- Houses the elbow drive at the lower end of a robot's right upper arm.
- Datum: elbow axis (x, outward positive), arm's middle plane (x 0), z up the upper arm.
- Drive: enters from outside. Its 95 mm flange seats at x 26 with a 78 mm pilot, six M4 on an 87 mm circle and a 4 mm dowel.
- 5 mm cable cores lie round the drive's motor at 41 mm radius.
- Upper-arm tube: axis 12 mm behind the elbow axis, end at z 60, bore 56 mm, four radial M4 screws at z 68. One cable core comes down it.
- Inner cover: 95 mm bore, rim at x −26, three radial M3 screws at x −33.
- The forearm's fork sweeps past at 50.6 mm radius.
- Load: 56 N m of twist about the tube, 120 N m of bending (the elbow drive's peak).
- 40 a year.

Two bores cross here, 12 mm apart, and must be square to each other. I mill the shell from one 6061 block, from both ends of the elbow axis and from the neck.

The barrel is 100 mm across, which leaves the fork 0.6 mm. The drive's pilot needs only a ring, so the 78 mm bore is 12 mm long, thick enough for the blind M4 threads. Behind it the bore opens to 88.8: the cable cores reach out to 43.5 mm radius and the wall stands at 44.4. That wall is 5.6 mm thick. On the inner side a 12 mm spigot takes the cover.

Upward, a neck blends into a spigot of 55.9 mm, 16 long, that slides into the tube. Its 44 mm bore leaves 6 mm for the radial threads. At 56 N m each screw carries 56 / (4 × 0.028) = 500 N, about 21 MPa on its thread. Bending gives the spigot only 11 MPa. If the screws took it alone, 20 mm from the tube's middle, each would carry 120 / (4 × 0.02) = 1500 N, about 63 MPa on its thread; 6061-T6 yields at about 275. A 10 mm hole leads the cable core through.

The model, in CadQuery:

```python
"""Right elbow shell. It is built with x outward, as in the brief; the last line mirrors it, so in the result outward is -x."""

import math
import cadquery as cq

FIT, SLIP = 0.03, 0.1  # come off the diameter of a pilot: between turned faces, and where one is milled
PIN_D = 4
PIN_PLAY = 0.1
FLANGE_D = 95
FLANGE_PCD = 87
PILOT_D = 78
ELBOW_OFFSET = 12
BARREL_D = 100
SPIGOT_L = 16
SPIGOT_BORE = 44
ELBOW_HALF = 26
ELBOW_NECK = 60
CUTTER_R = 6.5  # inside corners that a 12 mm end mill leaves
ACTUATOR_D = 56
CABLE_D = 9

half, top = ELBOW_HALF, ELBOW_NECK + SPIGOT_L


def blend(y, centre_y):
    """The cutter's arc between neck and barrel: its end on the neck, its middle and its end on the barrel."""
    r = BARREL_D / 2
    c = cq.Vector(centre_y, math.sqrt((r + CUTTER_R) ** 2 - centre_y ** 2))
    on_neck, on_barrel = cq.Vector(y, c.y), c.normalized() * r
    middle = c + (on_neck + on_barrel - c * 2).normalized() * CUTTER_R
    return [(p.x, p.y) for p in (on_neck, middle, on_barrel)]


# The barrel's circle with a neck, blended in by the cutter's radius
y0, y1 = -17, ELBOW_OFFSET + 31
neck0, middle0, barrel0 = blend(y0, y0 - CUTTER_R)
neck1, middle1, barrel1 = blend(y1, y1 + CUTTER_R)
shell = (
    cq.Workplane("YZ", origin=(-half, 0, 0))
    .moveTo(y0, top)
    .lineTo(*neck0)
    .threePointArc(middle0, barrel0)
    .threePointArc((0, -BARREL_D / 2), barrel1)
    .threePointArc(middle1, neck1)
    .lineTo(y1, top)
    .close()
    .extrude(2 * half)
)

# Round shoulder and spigot on the neck
for d, z in ((62, 53), (ACTUATOR_D - SLIP, ELBOW_NECK)):
    shell = shell.cut(
        cq.Workplane("XY", origin=(0, 0, z))
        .rect(BARREL_D, BARREL_D)
        .moveTo(0, ELBOW_OFFSET)
        .circle(d / 2)
        .extrude(top)
    )

# Pilot for the cover, and the bores along the barrel
shell = shell.union(cq.Workplane("YZ", origin=(-half - 12, 0, 0)).circle((FLANGE_D - FIT) / 2).extrude(12))
shell = shell.cut(cq.Workplane("YZ").circle(PILOT_D / 2).extrude(BARREL_D, both=True))
shell = shell.cut(cq.Workplane("YZ", origin=(-BARREL_D, 0, 0)).circle(88.8 / 2).extrude(BARREL_D + half - 12))

# Spigot bore and cable hole
shell = shell.cut(cq.Workplane("XY", origin=(0, ELBOW_OFFSET, 49)).circle(SPIGOT_BORE / 2).extrude(top - 49))
shell = shell.cut(cq.Workplane("XY", origin=(0, ELBOW_OFFSET - 6, 40)).circle((CABLE_D + 1) / 2).extrude(top - 40))

# Flange screws: blind M4 threads with their core drillings
r = FLANGE_PCD / 2
tapped, drilled, core = 7.05, 8.24, 3.3
flange_thread = (
    cq.Workplane("XY")
    .polyline([
        (half, r),
        (half, r + 2),
        (half - tapped, r + 2),
        (half - tapped, r + core / 2),
        (half - drilled, r + core / 2),
        (half - drilled - 0.3 * core, r),
    ])
    .close()
    .revolve(360, (0, r, 0), (1, r, 0))
)
for k in range(6):
    shell = shell.cut(flange_thread.rotate((0, 0, 0), (1, 0, 0), k * 60))

# Flange dowel
shell = shell.cut(cq.Workplane("YZ", origin=(half, 0, FLANGE_PCD / 2)).circle((PIN_D + PIN_PLAY) / 2).extrude(-5))

# Cover screws: M3 threads through the pilot's wall
cover_thread = cq.Workplane("ZX", origin=(-half - 7, BARREL_D / 2 - 7, 0)).circle(3 / 2).extrude(7)
for angle in (60, 180, 300):
    shell = shell.cut(cover_thread.rotate((0, 0, 0), (1, 0, 0), angle))

# Link screws: M4 threads through the spigot's wall, in opposite pairs
link_thread = (
    cq.Workplane("YZ", origin=(0, ELBOW_OFFSET, ELBOW_NECK + SPIGOT_L / 2))
    .circle(4 / 2)
    .extrude(ACTUATOR_D / 2, both=True)
)
for angle in (45, 135):
    shell = shell.cut(link_thread.rotate((0, ELBOW_OFFSET, 0), (0, ELBOW_OFFSET, 1), angle))

result = shell.mirror("YZ")
```
